The upper fin of a tail-standing drone has an 8 mm thick foam core with an open window, too soft to land on. This piece covers one side of the core, and an identical one the other, so that together they carry the landing load to the boom. Coordinates are y from the boom's axis (negative towards the fin) and z from the floor.

The foot stands at y −236.5 and takes up to 6.8 N upwards. Its cap covers the post, from y −252 to −221, up to z 9. The core's sloping arm runs from the post to the boom: its lower edge from (−221, 59) to (−5.5, 138), its upper edge 3 mm above the line from (−252, 74) to (−5.5, 167). Those 3 mm are for the fin's nose skin, a 0.5 mm foam sheet that ends on that line. A fitting on the boom, 8 mm thick, fills the root from y −18 inwards, between z 142 and 157. The boom is 8 mm in diameter, and the fitting's ring round it 10.6 mm. Each year takes four.

Foam can hold two thin faces apart, but it can't take the bending itself. I put 0.5 mm spruce on each side, laser-cut in one piece for arm and post. With the core they form a closed box 9 mm thick.

The worst place is where the boom's fitting begins, at y −18. The moment there is 6.8 × 218 = 1,480 N mm. The faces are about 27 mm deep there, so the two have a modulus of 2 × 0.5 × 27² / 6 = 122 mm³ and see 12 MPa. Spruce takes about five times that along its grain, so the grain must run along the arm. The post then lies mostly across it, but is only pressed, with 6.8 / (2 × 0.5 × 31) = 0.2 MPa.

At the root the face runs on to the boom's fitting for glue area. Above the fitting, from z 157.5, a tongue laps 2.5 mm past the boom's axis. At the bottom the face stops at z 9, so the foot's cap slides over the core alone.

The part in FreeCAD (millimetres):

```python
"""Fin face, drawn flat: x here is the brief's y, y is the brief's z, and the thickness runs along z."""

import FreeCAD as App
import Part
from FreeCAD import Vector

VENEER = 0.5
ROOT_Y = 5.5
FIN_LAP = 2.5
BAND_FRONT, BAND_REAR, BAND_TIP, BAND_KNEE = (-ROOT_Y, 167), (-ROOT_Y, 138), (-252, 74), (-221, 59)
CAP_L = 9
SOCKET_Z = 142
SOCKET_L = 15


def on_line(a, b, x):
    return x, a[1] + (b[1] - a[1]) * (x - a[0]) / (b[0] - a[0])


BAND_LAP = on_line(BAND_FRONT, BAND_TIP, FIN_LAP)

points = [BAND_LAP, (FIN_LAP, SOCKET_Z + SOCKET_L + 0.5), (-ROOT_Y, SOCKET_Z + SOCKET_L + 0.5), BAND_REAR, BAND_KNEE, (BAND_KNEE[0], CAP_L),
          (BAND_TIP[0], CAP_L), BAND_TIP]
outline = Part.makePolygon([Vector(x, y, 0) for x, y in points + points[:1]])
face = Part.Face(outline).extrude(Vector(0, 0, VENEER))

result = face
Part.show(result)
```
